- First reduction gear after a toy's 3 V motor: it takes the motor's pinion and drives the next wheel.
- Turns on a fixed steel pin of 1.5 mm. Heights z run along it from the motor unit's middle, outward through the gearbox.
- Input: 9-tooth pinion, module 0.5, 20 degrees, profile shift +0.35, z 9.0 to 15.9, centre 9.20 mm away. It runs at 7,300 rpm with 1 mN m, and gives 3 mN m at stall.
- Output: 30-tooth wheel, module 0.5, shift -0.35, z 13.3 to 16.0, centre 9.95 mm away.
- Ratios: about 3.1:1 in, 3:1 out.
- End faces to run against: z 9.65 and z 20.5.
- Nothing may reach further than 8 mm from the pin.
- The gearbox's last wheel passes at z 16.5 to 20.3, with its tips 2.05 mm from the pin's axis.
- No grease after assembly; indoors; 30,000 a year.

With 9 teeth driving, 28 give 3.1:1, and 10 teeth on the output side give 3:1. Both sets are moulded as one acetal piece, which keeps them concentric and runs dry on steel.

The 28-tooth wheel is 2.7 mm wide and reaches 7.3 mm from the pin. The 10-tooth pinion would be badly undercut at standard proportions, so it has a profile shift of +0.35. The wheel has -0.35, to match its own partner.

At stall the torque is 3 × 28 / 9 = 9.3 mN m, or 3.7 N at the small pinion's 2.5 mm radius. Over 2.7 mm of shared face with a form factor of 0.3, that is 9 MPa.

A 3.3 mm sleeve carries on to z 20.35. It keeps the gear in place between the two end faces without a spacer, and gives a long bearing against tilting. The bore is 1.58 mm, 0.08 over the pin.

The model, in CadQuery:

```python
"""First compound gear."""

from math import acos, cos, degrees, pi, radians, sin, tan
import cadquery as cq

PRESSURE_ANGLE = 20
FINE_MODULE, FINE_BACKLASH, SHIFT, PINION_ADDENDUM = 0.5, 0.1, 0.35, 1.28
FIRST_TEETH = (28, 10)
STAGE_FACES = [(9.8, 12.5), (13.3, 16.0), (16.5, 20.3)]  # the three stages' wheels: z of their faces, from the motor unit's middle
OUTER_PLATE = (20.5, 23.1)
GEAR_PIN = 1.5
RUN = 0.08
GEAR_SLEEVE = 3.3
END_PLAY = 0.15


def polar(length, angle):
    return (length * cos(radians(angle)), length * sin(radians(angle)))


def teeth(plane, count, module, shift=0.0, backlash=0.0, addendum=None):
    """An involute gear's outline with a tooth on +x."""
    pitch = module * count / 2
    base = pitch * cos(radians(PRESSURE_ANGLE))
    tip, root = pitch + module * (addendum or 1 + shift), pitch + module * (shift - 1.25)
    involute = lambda r: tan(acos(base / r)) - acos(base / r)
    half = (module * (pi / 2 + 2 * shift * tan(radians(PRESSURE_ANGLE))) - backlash / 2) / (2 * pitch) + involute(pitch)
    start = max(base, root)
    flank = [(r, degrees(half - involute(r))) for r in (start + (tip - start) * (k / 4) ** 1.5 for k in range(5))]
    foot = flank[0][1]
    outline = plane.moveTo(*polar(root, -foot))
    for k in range(count):
        turn = 360 * k / count
        if root < base:
            outline = outline.lineTo(*polar(base, turn - foot))
        outline = (
            outline.spline([polar(r, turn - a) for r, a in flank[1:]], includeCurrent=True)
            .threePointArc(polar(tip, turn), polar(tip, turn + flank[-1][1]))
            .spline([polar(r, turn + a) for r, a in flank[-2::-1]], includeCurrent=True)
        )
        if root < base:
            outline = outline.lineTo(*polar(root, turn + foot))
        outline = outline.threePointArc(polar(root, turn + 180 / count), polar(root, turn + 360 / count - foot))
    return outline.close()


def fine_gear(count, z0, z1):
    shift, addendum = (SHIFT, PINION_ADDENDUM) if count < 17 else (-SHIFT, None)
    plane = cq.Workplane("XY", origin=(0, 0, z0))
    return teeth(plane, count, FINE_MODULE, shift, FINE_BACKLASH, addendum).extrude(z1 - z0)


counts = FIRST_TEETH
stage = 0

z0, z1 = STAGE_FACES[stage]
result = (
    cq.Workplane("XY", origin=(0, 0, z0))
    .circle(GEAR_SLEEVE / 2)
    .extrude(OUTER_PLATE[0] - END_PLAY - z0)
    .union(fine_gear(counts[0], z0, z1))
    .union(fine_gear(counts[1], z1, STAGE_FACES[stage + 1][1]))
    .faces(">Z")
    .workplane(origin=(0, 0, 0))
    .hole(GEAR_PIN + RUN)
)
```
